- One half of the rain hood over a camera on a greenhouse robot's mast.
- Datum: top of the mounting plate at the mast post's middle; y toward the post's rear, z up.
- Plate: 250 mm wide, y -150 to 10. M4 screws come up through it at x ±100, y -133, and need threads in the hood.
- The other half meets this one along y -70, z 160. Flat plates close both ends of the hood, at x ±125.
- Camera: y -95 to -45, up to z 90.
- Drips from above must leave well clear of the plate's edge, since cables hang below it.
- Room: to y -300 and z 180.
- The hood lifts off in one piece. No load but knocks. 20 a year.

Water decides the shape. The top runs level from the seam to y -135, then falls at 35 degrees to a nose at y -260, z 73. From there the sheet turns back under to the plate. The nose lies 108 mm outside the plate's edge, but alone it wouldn't shed slow drips there. They would cling round its 2.4 mm outer radius and run down the underside, which falls at 34 degrees to the plate's edge, above the cables. So the hood has a drip edge: an aluminium angle 15 x 15 x 1.5, glued to the underside without gaps across the full width, end plates included. It goes on after welding and painting, whose heat would spoil the glue. One leg lies on the sheet, toward the plate; the other stands out from it, 10 mm behind the nose. Water leaves at that leg's free edge, about 109 mm outside the plate's edge, since it would have to climb 11 mm to go on. Some may still get past and run down the underside, which is to be tested. The camera ends at z 90, well under the 160 mm roof.

One strip of 1.2 mm aluminium 5052, 250 mm wide, is laser-cut and bent three times: at the top, at the nose and into a foot. The alloy takes the sharp bend at the nose and welds to the end plates and the other half, so the hood lifts off whole.

The foot is a flange 28 mm wide that lies on the plate. The sheet is too thin for an M4 thread, so it has two 5.4 mm holes for clinch nuts. They sit 17 mm from the bend and 11 mm from the free edge, so the press tool has room.

The model, in CadQuery:

```python
"""Hood nose."""

import cadquery as cq

CLINCH = {3: (4.2, 6.3, 1.5), 4: (5.4, 7.9, 2), 5: (6.4, 8.7, 2)}  # self-clinching nuts: hole, body, its height
CLINCH_HOLE = {m: nut[0] for m, nut in CLINCH.items()}


def corners(x, y, at=(0, 0)):
    return [(at[0] + i * x, at[1] + j * y) for i in (-1, 1) for j in (-1, 1)]


HOOD_L = 250
HOOD_T = 1.2
HOOD_NOSE = [(-135, 160), (-260, 73), (-150, 0)]  # from the post's middle and the hood's underside
HOOD_MID, HOOD_FLANGE = -70, 28
HOOD_SCREWS = corners(100, 63, (0, HOOD_MID))
DRIP_LEG, DRIP_T, DRIP_BACK = 15, 1.5, 10  # drip edge: an angle's legs, its thickness, and how far behind the nose it stands


def shifted(points, t):
    """The same path, t to its left."""
    normals = [cq.Vector(p[1] - q[1], q[0] - p[0]).normalized() for p, q in zip(points, points[1:])]
    out = []
    for p, a, b in zip(points, normals[:1] + normals, normals + normals[-1:]):
        out.append((cq.Vector(*p) + (a + b) * (t / (1 + a.dot(b)))).toTuple()[:2])
    return out


path = [(HOOD_MID, HOOD_NOSE[0][1]), *HOOD_NOSE, (HOOD_NOSE[2][0] + HOOD_FLANGE, 0)]
inside = shifted(path, HOOD_T)
screws = HOOD_SCREWS[::2]
nose, foot = HOOD_NOSE[1:]

# the folded sheet, bent on an inside radius of its own thickness
part = (
    cq.Workplane("YZ", origin=(-HOOD_L / 2, 0, 0))
    .polyline(path + inside[::-1])
    .close()
    .extrude(HOOD_L)
)
for bends, radius in ((path[1:-1], 2 * HOOD_T), (inside[1:-1], HOOD_T)):
    for y, z in bends:
        part = part.edges(cq.selectors.NearestToPointSelector((0, y, z))).fillet(radius)

part = part.cut(
    cq.Workplane("XY").pushPoints(screws).circle(CLINCH_HOLE[4] / 2).extrude(HOOD_T)
)

underside = cq.Plane(
    origin=(-HOOD_L / 2 - HOOD_T, *nose),
    xDir=(0, foot[0] - nose[0], foot[1] - nose[1]),
    normal=(1, 0, 0),
)  # x from the nose toward the plate, y into the hood
angle = [(0, 0), (0, -DRIP_LEG), (DRIP_T, -DRIP_LEG), (DRIP_T, -DRIP_T), (DRIP_LEG, -DRIP_T), (DRIP_LEG, 0)]
drip_edge = (
    cq.Workplane(underside)
    .polyline([(x + DRIP_BACK, y) for x, y in angle])
    .close()
    .extrude(HOOD_L + 2 * HOOD_T)
)

result = part.union(drip_edge)  # glued on last, under the end plates too
```
